- Strengthens the heel of a pallet fork, where the fork is welded to its carriage plate.
- The fork is a channel open downward, 60 mm high and 180 mm wide, its upper corners rounded to 20 mm outside. With strips already fitted inside, its second moment is 1.186 million mm⁴ and its lower edge lies 36.6 mm below the neutral axis.
- Bending: 2.9 kN·m at the heel, 2.1 kN·m at 186 mm from it.
- The inside is taken up by a support leg. Outside, the pallet's entry leaves 40 mm beside the fork, and nothing may stand above its top.
- Repeated load: 300,000 lifts. Indoors.
- Quantity: 400 a year.

At the heel the fork alone would see 2.94 million × 36.6 / 1.186 million = 91 MPa, right at the weld to the carriage plate. With the inside full, extra steel has to go on the outside of the flanges.

A strip of 9.5 mm S355 on each flange raises the second moment to about 1.54 million mm⁴ and brings the stress down to 66 MPa. It also adds its own end to the weld. It takes 9.5 of the 40 mm beside the fork.

The strip is 58 mm high and starts level with the flange's lower edge, so it stays 2 mm under the fork's top. At 186 mm from the heel the fork without it sees 65 MPa, no more than the heel does, so the strip can end there. Its upper corner at the end away from the heel is rounded to 30 mm. It is laser-cut flat and needs no bending.

The part in CadQuery (millimetres):

```python
"""Fork doubler. The heel is at x = 0 and the fork's tip lies toward -x; y is the height above the floor with the fork lowered, its lower edge at 28 and its top at 88."""

import cadquery as cq

T10 = 9.53
FORK_TOP = 88
FORK_H = 60
DOUBLER_L, DOUBLER_H, DOUBLER_R, DOUBLER_T = 186, 58, 30, T10

low = FORK_TOP - FORK_H
doubler = (
    cq.Workplane("XY")
    .box(DOUBLER_L, DOUBLER_H, DOUBLER_T, centered=False)
    .translate((-DOUBLER_L, low, 0))
    .edges("|Z and <X and >Y")
    .fillet(DOUBLER_R)
)

result = doubler
```
